A chip thermistor, 3.2 x 1.6 x 1 mm, measures the temperature of a ceramic circuit plate. It needs two separate conductors below its ends. Places are x / y from the middle of the plate, 52 x 40 mm.

- The thermistor is centred at -17.6 / -17.95 with its length along x. The conductors are centred on its two ends, at x = -19.2 and -16.
- From each, a 0.4 mm wire leads away; its 1.4 mm stitch is centred at y = -14.95, clear of the solder.
- Other copper ends at x = -21.3, x = -13.4 and y = -12.2. Keep 0.8 mm from it, and 0.8 mm between the two conductors, under gel.
- Keep 0.8 mm of ceramic bare at y = -20.
- 100,000 a year.

Each pad has two jobs, one behind the other: solder at the front, wire at the back. So it is longer than the thermistor needs. From y -19 to -13.7 it measures 5.3 mm; the chip takes the front and leaves about 3.4 mm behind it for a 1.4 mm stitch.

A width of 2.2 mm puts 1.1 mm of copper under each end of the chip and leaves 1 mm between the pads. The gap is 1 mm to the copper on the left, and 1.5 mm to the power copper on the right and behind.

The pads are blanked from the 0.3 mm oxygen-free copper foil that suits direct bonding to ceramic, with 0.4 mm corner radii, and left bare.

The model, in CadQuery:

```python
"""Sensor pad, drawn about its own middle, with its underside at z = 0.

On the plate that middle lies at x = -19.2 or -16, y = -16.35.
"""

import cadquery as cq

COPPER_T = 0.3
TRACK_R = 0.4
NTC_PAD_W = 2.2
NTC_PAD_L = 5.3

result = (
    cq.Workplane("XY")
    .rect(NTC_PAD_W, NTC_PAD_L)
    .extrude(COPPER_T)
    .edges("|Z")
    .fillet(TRACK_R)
)
```
